The lower half of a folding charcoal grill is a drum of 199.2 mm inner radius, and this plate closes its foot and shields the table from heat. Heights are from the drum's lower edge. The plate's top face lies at 12 mm: the grill's upper half, a shell of 198 mm foot radius, stands there when packed. A fire housing, a tube of 133 mm inner radius, also stands on it and holds it up by four tabs, 24 mm wide and 0.8 mm thick, which pass through at 90° steps and are folded underneath. At 0, 120 and 240° a leg with its bracket, 32 mm wide, sweeps through the plate's level outside 165 mm radius. Just inboard of each, from 136 to 155 mm, a hinge is welded underneath and pulls outward with up to 95 N. 20,000 a year; ash and rain reach it.

A flat disc would flex and would offer the drum nothing to be fastened to, so the edge is turned down 12 mm. That rim stiffens the plate, sets its height and takes the fasteners. I draw it from 0.8 mm stainless 304, which spot-welds well to the hinges. The outer radius is 198.95 mm, 0.25 mm inside the drum.

Each leg gets a notch 36 mm wide, 2 mm clear on both sides, running from the edge in to 155 mm radius. It stops there to leave flat metal for the hinge.

The notches cut the rim into three lengths whose ends could spring away from the drum. So of the nine rivet holes, six sit in pairs beside the notches, centred about 7 mm from their edges, and three lie midway between.

Four slots of 3 × 26 mm take the housing's tabs with room to fold them. Notches and slots are cut after the draw, so that they don't distort.

CAD program (FreeCAD, mm):

```python
"""Base plate."""

import math

import FreeCAD as App
import Part
from FreeCAD import Vector

LEGS = (0, 120, 240)
BETWEEN_LEGS = (60, 180, 300)
SHEET = 0.8  # shells
TIGHT_R = 1.6  # inside radius of the drawn pieces
RIVET_D = 4
RIVET_PLAY = 0.1
THROUGH = 6  # length of a cutter that stands across a wall
DRUM_R = 200
CUTOUT_R = 2.5
BASE_RIVET_H, BASE_RIVET_SPREAD = 5, 7.3
BASE_H, BASE_PLAY = 12, 0.25
BASE_R = DRUM_R - SHEET - BASE_PLAY
BASE_NOTCH_W, BASE_NOTCH_END = 36, 155
CLASP_SLOT = (3, 26, 0.6)
THROAT_R = 133
CLASPS = 4
BASE_RIVETS = [(a + side * BASE_RIVET_SPREAD, BASE_RIVET_H) for a in LEGS for side in (-1, 1)] + [(a, BASE_RIVET_H) for a in BETWEEN_LEGS]

ORIGIN = Vector(0, 0, 0)
UP = Vector(0, 0, 1)


def rivet_hole(angle, height):
    """A cutter for a rivet hole across the wall."""
    start = Vector(BASE_R - THROUGH / 2, 0, height)
    cutter = Part.makeCylinder((RIVET_D + RIVET_PLAY) / 2, THROUGH, start, Vector(1, 0, 0))
    return cutter.rotated(ORIGIN, UP, angle)


def cutout(radius, angle, length, width, corner_r):
    """A cutter with rounded corners, its length along the radius."""
    block = Part.makeBox(length, width, BASE_H, Vector(radius - length / 2, -width / 2, 0))
    upright = [e for e in block.Edges if e.BoundBox.ZLength > BASE_H / 2]
    return block.makeFillet(corner_r, upright).rotated(ORIGIN, UP, angle)


outer_r = TIGHT_R + SHEET
bend_x, bend_z = BASE_R - outer_r, BASE_H - outer_r
diagonal = math.sqrt(0.5)

p1 = Vector(0, 0, BASE_H)
p2 = Vector(bend_x, 0, BASE_H)
p3 = Vector(BASE_R, 0, bend_z)
p4 = Vector(BASE_R, 0, 0)
p5 = Vector(BASE_R - SHEET, 0, 0)
p6 = Vector(BASE_R - SHEET, 0, bend_z)
p7 = Vector(bend_x, 0, BASE_H - SHEET)
p8 = Vector(0, 0, BASE_H - SHEET)
outer_mid = Vector(bend_x + outer_r * diagonal, 0, bend_z + outer_r * diagonal)
inner_mid = Vector(bend_x + TIGHT_R * diagonal, 0, bend_z + TIGHT_R * diagonal)

profile = Part.Wire([
    Part.LineSegment(p1, p2).toShape(),
    Part.Arc(p2, outer_mid, p3).toShape(),
    Part.LineSegment(p3, p4).toShape(),
    Part.LineSegment(p4, p5).toShape(),
    Part.LineSegment(p5, p6).toShape(),
    Part.Arc(p6, inner_mid, p7).toShape(),
    Part.LineSegment(p7, p8).toShape(),
    Part.LineSegment(p8, p1).toShape(),
])
plate = Part.Face(profile).revolve(ORIGIN, UP, 360)

notches = [cutout(BASE_R, a, 2 * (BASE_R - BASE_NOTCH_END), BASE_NOTCH_W, CUTOUT_R) for a in LEGS]
slot_w, slot_l, slot_r = CLASP_SLOT
slots = [cutout(THROAT_R, i * 360 / CLASPS, slot_w, slot_l, slot_r) for i in range(CLASPS)]
for cutter in notches + slots:
    plate = plate.cut(cutter)

for hole in BASE_RIVETS:
    plate = plate.cut(rivet_hole(*hole))

result = plate
Part.show(result)
```
